- Carries the single steered rear wheel of a walk-behind machine, from one side only.
- Datum: axle line and the wheel's middle plane. The wheel is 320 mm across and 100 wide.
- Above: a flat crown, 140 mm wide, with its underside 172 mm over the axle. It reaches 80 mm out from the wheel's middle.
- Wheel side: a bearing housing, 95 mm across, meets the arm 60 mm from the wheel's middle. Its outer bearing, 72 mm across, goes in from the far side of the arm.
- Outer side: a brake on six M6 screws on a 98 mm circle; they reach 13 mm in.
- Wheel load up to about 11 kN, with the boom raised and no pane.
- Keep 80 mm off the ground. 200 a year.

With the wheel on one side, the arm is bent all the way up: 11 kN × 70 mm, from the wheel's middle to the plate's, is 770 Nm. A 20 mm plate of S355 about 130 mm wide just above the housing has 8.7 cm³, so it sees 89 MPa and keeps a reserve for kerbs.

It fills the space from 60 to 80 mm, flush with the crown's edge. It is welded to the crown's underside. The outer face is in tension, but being flush it has no room for a fillet. A fillet on the wheel side alone, 8 mm in the throat and 140 mm long, has 1.5 cm³. It sits 57 mm from the wheel's middle, so it would bear 630 Nm and see about 420 MPa. So the outer top edge has a bevel of 10 mm at 45 degrees, which is filled flush, with a fillet of 5 mm throat on the wheel side. About the plate's wheel-side face the load has a lever of 60 mm and the filled bevel one of 15 mm, so the bevel then takes 44 kN on 1,400 mm², or 31 MPa. The outline runs from the crown's full 140 mm down to a 62 mm radius round the axle, which ends 98 mm above the ground.

The centre hole is 76 mm, so the 72 mm bearing passes through it into the housing. The plate is laser-cut, and its bevel is milled. The six M6 holes are drilled and tapped in a jig, and the screws' 13 mm stay within the 20 mm of plate. Holes right through would come out 46 to 52 mm from the axle, under the housing's weld, which starts at 47.5 mm. So they are blind: drilled 17 mm deep from the brake's side and tapped 15 mm with a bottoming tap, after welding.

The model, in CadQuery:

```python
"""Fork arm. The origin is on the axle, 60 out from the wheel's middle; z runs away from the wheel, and y is up."""

from math import acos, atan2, cos, degrees, hypot, radians, sin
import cadquery as cq

WHEEL_BEARING = (35, 72, 17)
REAR_R = 160
CROWN_Z = 332
FORK_T = 20
FORK_HALF = 70
FORK_END_R = 62
BRAKE_SCREW_R = 49
BRAKE_THREAD, BRAKE_DRILL = (6, 15), (5, 17)  # across, deep; made after welding
WELD_BEVEL = 10  # for the seam to the crown, filled flush


def polar(r, angle, about=(0, 0)):
    return about[0] + r * cos(radians(angle)), about[1] + r * sin(radians(angle))


top = CROWN_Z - REAR_R

# where the straight sides run tangent into the round end
tangent_x, tangent_y = polar(
    FORK_END_R,
    degrees(atan2(top, FORK_HALF) - acos(FORK_END_R / hypot(FORK_HALF, top))),
)

part = (
    cq.Workplane("XY")
    .moveTo(-tangent_x, tangent_y)
    .threePointArc((0, -FORK_END_R), (tangent_x, tangent_y))
    .lineTo(FORK_HALF, top)
    .lineTo(-FORK_HALF, top)
    .close()
    .extrude(FORK_T)
    .faces(">Z").edges(">Y").chamfer(WELD_BEVEL)  # the outer top edge
    .faces(">Z").workplane(origin=(0, 0, FORK_T))
    .hole(WHEEL_BEARING[1] + 4)
)

for diameter, depth in (BRAKE_THREAD, BRAKE_DRILL):
    part = (
        part.faces(">Z").workplane(origin=(0, 0, FORK_T))
        .polarArray(BRAKE_SCREW_R, 30, 360, 6)
        .hole(diameter, depth)
    )

result = part
```
